Design the small gear that sits on a gearmotor's shaft and swings a robot's arm or turns its head. It drives a steel wheel of 56 teeth, module 1 and 20 degrees, at half speed, with the axes 42 mm apart. Distances count from the gearbox's face. A mounting web fills the first 8 mm, and the heads of the gearbox's four M3 screws stand 1.65 mm proud of it, 14 mm from the shaft's axis; the wheel's teeth, 8 mm wide, begin 10.5 to 11 mm out, depending on the joint. The shaft is 8 mm thick, has a flat 1 mm deep from 10 mm outward, and ends at 27 mm. Torque on the pinion peaks at 2.75 N m in both directions, with frequent starts and little grease. With three in each robot, 600 are made a year.

Half speed against 56 teeth means 28 teeth, and 14 + 28 = 42 mm gives the centre distance. The peak force on the teeth is 2.75 / 0.014 = 196 N. Over the wheel's 8 mm face that bends them with about 70 MPa, so module 1 is ample.

Wear matters more, since each pinion tooth meshes twice as often as a wheel tooth. I turn and hob it from C45, harden the teeth by induction and blacken it. The teeth are 10 mm wide and run from 10 to 20 mm, which covers the wheel's face in either joint and clears the screw heads by 0.35 mm. Each is 0.08 mm thinner than nominal, for backlash.

Behind the teeth a hub of 22 mm brings the length to 19 mm. It lies below the root circle, so the hob runs out freely. An M5 set screw, 14.5 mm from the toothed end, meets the shaft's flat and has 7 mm of thread. The bore is 8.02 mm, with 0.4 mm chamfers to start it on the shaft.

CAD program (CadQuery, mm):

```python
"""Pinion. z = 0 is its toothed end, 10 mm from the gearbox's face; z points away from the gearbox."""

import math
import cadquery as cq

MODULE = 1
PINION = 28
BACKLASH = 0.08
MOTOR_SHAFT = 8


def sin(a): return math.sin(math.radians(a))


def cos(a): return math.cos(math.radians(a))


def gear_outline(teeth):
    """Involute teeth of 20 degrees; one tooth points along +x."""
    pitch = MODULE * teeth / 2
    base, root, tip = pitch * cos(20), pitch - 1.25 * MODULE, pitch + MODULE

    def involute(r):
        a = math.acos(min(base / r, 1))
        return math.degrees(math.tan(a) - a)

    def half(r):
        return 90 / teeth - math.degrees(BACKLASH / 2 / pitch) + involute(pitch) - involute(r)

    def at(r, a):
        return (r * cos(a), r * sin(a))

    radii = [root + (tip - root) * k / 4 for k in range(5)]
    outline = cq.Workplane("XY").moveTo(*at(root, -half(root)))
    for a in (360 * k / teeth for k in range(teeth)):
        outline = (
            outline
            .spline([at(r, a - half(r)) for r in radii[1:]], includeCurrent=True)
            .lineTo(*at(tip, a + half(tip)))
            .spline([at(r, a + half(r)) for r in radii[-2::-1]], includeCurrent=True)
            .lineTo(*at(root, a + 360 / teeth - half(root)))
        )
    return outline.close()


PINION_PROFILE = [(MODULE * (PINION / 2 + 1), 0), (MODULE * (PINION / 2 + 1), 10), (11.6, 10), (11, 10.6), (11, 18.5), (10.5, 19)]
PINION_SCREW_Z, LEAD_IN = 14.5, 0.4


def gear(profile, teeth, bore, z0, z1):
    root = MODULE * (teeth / 2 - 2)
    core = (
        cq.Workplane("XZ")
        .polyline([(0, 0), *[(min(r, root), z) for r, z in profile], (0, profile[-1][1])])
        .close()
        .revolve(360, (0, 0, 0), (0, 1, 0))
    )
    toothed = gear_outline(teeth).extrude(z1 - z0).translate((0, 0, z0))
    return (
        core.union(toothed)
        .faces(">Z").workplane(origin=(0, 0, 0))
        .hole(bore)
        .edges("%CIRCLE").edges(cq.selectors.RadiusNthSelector(0))
        .chamfer(LEAD_IN)
    )


pinion = gear(PINION_PROFILE, PINION, MOTOR_SHAFT + 0.02, 0, 10)
screw_hole = cq.Workplane("XZ", origin=(0, 0, PINION_SCREW_Z)).circle(5 / 2).extrude(12)

result = pinion.cut(screw_hole)
```
